The operator of a changeover switch holds this lever, whose outside must insulate the hand from a steel core. The core is 5 mm thick. It has an eye 29 mm across on the shaft axis, then, from a bend 15.5 mm out, an arm 16 mm wide that leans 13.5° away from the switch and ends 109 mm beyond the bend. On the shaft axis, a 21 mm steel seat on one side and a 20 mm washer on the other must clamp the core directly; the seat's 35 mm flange lies 4 mm from the core's face. One hand pulls with about 130 N in normal use and 390 N at worst. The cabinet door leaves 200 mm from the axis to the lever's tip. Indoors, up to 40 °C, 20,000 a year.

Glass-filled polyamide, PA6-GF30, is moulded straight over the core. That puts plastic between hand and steel, except at the four pin holes described below, which are filled with resin, and leaves nothing to assemble or work loose.

The hub is 35 mm across and 12.5 mm thick. It is open round the axis on both sides, 22 mm wide at the core, so that seat and washer clamp bare steel. Clamped plastic would creep and let the screw slacken. That could still happen if the plastic were 4 mm thick over the core on both sides: it would touch the seat's flange with no gap, and a face moulded slightly proud would keep the seat off the steel. So the face toward the flange is set back 0.5 mm, to 3.5 mm from the core. The near end of the arm, which would stand about 0.3 mm proud of that face, is cut level with it.

The arm is 22 x 11 mm, with 3 mm of plastic round the steel, less in a shallow pocket on each face. From a small raised collar it grows into a grip 32 mm wide and 19.5 mm thick at the tip, about 166 mm from the axis. Solid, a grip that thick would sink and warp, so pockets from both faces leave 3 mm side walls and 1.5 mm over the core. Past the core's end a 3 mm web remains between them.

Round holes at 32 and 97 mm from the bend are left by the pins that hold the core in the mould. Left open, they would show bare steel only 1.5 mm below the pocket floor, where a fingertip can touch it, and the lever would not meet the need to insulate the hand. So after moulding, all four holes, two in each face, are wiped free of oil and filled with epoxy resin, 1.5 mm deep and flush with the pocket floor. The resin is then as thick as the plastic around it. It takes about 0.3 ml a lever, and each face must lie level until its resin has set.

The model, in FreeCAD:

```python
"""Lever. The origin is at the core's bend, not on the shaft axis; Y runs along the arm, and Z points away from the switch, square to the arm."""

import math
import FreeCAD as App
import Part
from FreeCAD import Vector

DRAFT = 0.75
FLANGE_D = 35
SEAT_D = 21
SQUARE = 14
SQUARE_R = 1.5
LEAN, KNEE, HUB_T = 13.5, 15.5, 13
ARM_L, ARM_W, ARM_T, COLLAR_AT = 153, 22, 11, 65
GRIP_W, GRIP_T, GRIP_R, GRIP_WALL, POCKET_FLOOR = 32, 19.5, 12, 3, 4
CORE_T, CORE_W, CORE_L, CORE_R = 5, 16, 109, 7.5  # steel core
EYE = [(CORE_W / 2, 13.5, 2.5), (14.5, 7, 4), (14.5, -7, 4), (7, -14.5, 4)]
COVER = (HUB_T - CORE_T) / 2
FLANGE_GAP = 0.5  # keeps the hub's plastic off the seat's flange, so that the seat clamps the core
CORE_PINS = [(32, 6.5), (97, 8.5)]  # holes left by the pins that hold the core in the mould, then filled with epoxy resin
ARM = App.Placement(Vector(0, KNEE, 0), App.Rotation(Vector(1, 0, 0), LEAN))
HUB = ARM.inverse()
YZ = App.Placement(Vector(0, 0, 0), App.Rotation(Vector(1, 1, 1), 120))  # x to Y, y to Z


def whole(half):
    return [*half, *[(-x, y, r) for x, y, r in reversed(half)]]


def outline(corners, z=0, inset=0):
    """The edges of an outline given as (x, y, radius) corners, moved to its left by inset."""
    arcs = []
    for i, (x, y, r) in enumerate(corners):
        before, after = corners[i - 1], corners[(i + 1) % len(corners)]
        u = Vector(x - before[0], y - before[1], 0).normalize()
        v = Vector(after[0] - x, after[1] - y, 0).normalize()
        turn = math.atan2(u.x * v.y - u.y * v.x, u.dot(v))
        left = Vector(-u.y - v.y, u.x + v.x, 0).normalize()
        corner = Vector(x, y, z) + left * (inset / math.cos(turn / 2))
        if r:
            r -= math.copysign(inset, turn)
        reach = r * math.tan(abs(turn) / 2)
        middle = corner + left * math.copysign(r / math.cos(turn / 2) - r, turn)
        arcs.append((corner - u * reach, middle, corner + v * reach))
    edges = []
    for i, (start, middle, end) in enumerate(arcs):
        following = arcs[(i + 1) % len(arcs)][0]
        if (end - start).Length > 1e-6:
            edges.append(Part.Arc(start, middle, end).toShape())
        if (following - end).Length > 1e-6:
            edges.append(Part.makeLine(end, following))
    return edges


def prism(corners, reach):
    """A straight prism from z = -reach to z = reach."""
    return Part.Face(Part.Wire(outline(corners, -reach))).extrude(Vector(0, 0, 2 * reach))


def slope(depth, angle=DRAFT):
    return depth * math.tan(math.radians(angle))


def drafted(corners, start, end):
    """A prism from z = start to z = end, which narrows toward its end."""
    base = outline(corners, start)
    tip = outline(corners, end, slope(abs(end - start)))
    faces = [Part.Face(Part.Wire(base)), Part.Face(Part.Wire(tip))]
    for low, high in zip(base, tip):
        a, b = [v.Point for v in low.Vertexes]
        d, c = [v.Point for v in high.Vertexes]
        if isinstance(low.Curve, Part.Circle):
            circle = low.Curve
            angle = math.degrees(low.Length / circle.Radius)
            faces.append(Part.makeLine(a, d).revolve(circle.Center, circle.Axis, angle))
        else:
            faces.append(Part.Face(Part.makePolygon([a, b, c, d, a])))
    shell = Part.makeShell(faces)
    shell.fix(1e-7, 1e-7, 1e-5)
    return Part.makeSolid(shell)


def pin(d, y, start, end):
    """A round cored hole from z = start down to z = end, where it has narrowed to d."""
    length = start - end
    return Part.makeCone(d / 2 + slope(length), d / 2, length, Vector(0, y, start), Vector(0, 0, -1))


def bent(thickness, radius, width):
    """A strip along the arm, bent at the knee to lie in the hub."""
    t = thickness / 2
    lean = math.radians(LEAN)
    c, s = math.cos(lean), math.sin(lean)
    knee = t * math.tan(lean / 2)
    length = KNEE + FLANGE_D
    corners = [
        (CORE_L, -t, 0),
        (CORE_L, t, 0),
        (knee, t, radius),
        (-length * c + t * s, length * s + t * c, 0),
        (-length * c - t * s, length * s - t * c, 0),
        (-knee, -t, radius + thickness),
    ]
    return prism(corners, width / 2).transformed(YZ.toMatrix())


def make_lever_core():
    plan = whole([(CORE_W / 2, ARM_L, 0), *EYE])
    core = bent(CORE_T, CORE_R, FLANGE_D)
    core = core.common(prism(plan, ARM_L).transformed(HUB.toMatrix())).removeSplitter()
    ends = [e for e in core.Edges if e.CenterOfMass.y > CORE_L - 1 and abs(e.CenterOfMass.x) > 1]
    core = core.makeFillet(CORE_T / 2, ends)
    square = whole([(SQUARE / 2, -SQUARE / 2, SQUARE_R), (SQUARE / 2, SQUARE / 2, SQUARE_R)])
    return core.cut(prism(square, CORE_T).transformed(HUB.toMatrix()))


plan = whole([(ARM_W / 2, -4, 0), (ARM_W / 2, COLLAR_AT, 20), (GRIP_W / 2, ARM_L, GRIP_R)])
near = (ARM_W / 2 - GRIP_WALL, COLLAR_AT + 8, 7)
far = (GRIP_W / 2 - GRIP_WALL, ARM_L - GRIP_WALL, GRIP_R - GRIP_WALL)
hollow = whole([near, far])

# the hollow beyond the end of the core
deep_y = CORE_L + GRIP_WALL
deep_x = near[0] + (far[0] - near[0]) * (deep_y - near[1]) / (far[1] - near[1])
deep = whole([(deep_x, deep_y, 0), far])

shank_r = (ARM_W - 8) / 2
shank = whole([(shank_r, 6, shank_r), (shank_r, COLLAR_AT - 6, shank_r)])

pockets = drafted(hollow, GRIP_T / 2, POCKET_FLOOR).multiFuse([
    drafted(deep, GRIP_T / 2, GRIP_WALL / 2),
    drafted(shank, ARM_T / 2, POCKET_FLOOR),
    *[pin(d, y, ARM_T / 2, CORE_T / 2) for y, d in CORE_PINS],
]).removeSplitter()

collar_x, collar_z = (ARM_W + 3) / 2, (ARM_T + 3) / 2
collar = prism(whole([(collar_x, -collar_z, 2), (collar_x, collar_z, 2)]), 1.1)
collar = collar.transformed(App.Placement(Vector(0, COLLAR_AT, 0), App.Rotation(Vector(1, 0, 0), 90)).toMatrix())
collar = collar.makeFillet(1, [e for e in collar.Edges if abs(e.CenterOfMass.y - COLLAR_AT) > 1])

lever = drafted(plan, 0, GRIP_T).fuse(drafted(plan, 0, -GRIP_T)).removeSplitter()
side = [
    (-KNEE, -ARM_T / 2, 0),
    (COLLAR_AT, -ARM_T / 2, 0),
    (ARM_L + 1, -GRIP_T / 2, 0),
    (ARM_L + 1, GRIP_T / 2, 0),
    (COLLAR_AT, ARM_T / 2, 0),
    (-KNEE, ARM_T / 2, 0),
]
lever = lever.common(prism(side, GRIP_W).transformed(YZ.toMatrix())).removeSplitter()
rims = [
    e for e in lever.Edges
    if min(abs(v.Z) for v in e.Vertexes) > 5
    and (e.CenterOfMass.y > ARM_L - 1 or abs(e.CenterOfMass.x) > 1)
]
lever = lever.makeFillet(0.8, rims)
lever = lever.fuse(collar).removeSplitter()
lever = lever.cut(pockets).cut(pockets.mirror(Vector(0, 0, 0), Vector(0, 0, 1)))

hub = Part.makeCylinder(FLANGE_D / 2, HUB_T, Vector(0, 0, -HUB_T / 2))
lever = lever.fuse(hub.transformed(HUB.toMatrix())).removeSplitter()
# the gap to the flange, cut from the hub and the end of the arm alike
gap = Part.makeCylinder(FLANGE_D / 2 + 1, FLANGE_GAP + 1, Vector(0, 0, FLANGE_GAP - HUB_T / 2), Vector(0, 0, -1))
lever = lever.cut(gap.transformed(HUB.toMatrix()))
bore = Part.makeCylinder(SEAT_D / 2, HUB_T, Vector(0, 0, -HUB_T / 2))
lever = lever.cut(bore.transformed(HUB.toMatrix()))
for way in (1, -1):  # seats on the bare core
    seat = Part.makeCone(SEAT_D / 2 + 0.5, SEAT_D / 2 + 2, COVER, Vector(0, 0, way * CORE_T / 2), Vector(0, 0, way))
    lever = lever.cut(seat.transformed(HUB.toMatrix()))
lever = lever.cut(make_lever_core()).removeSplitter()

result = lever
Part.show(result)
```
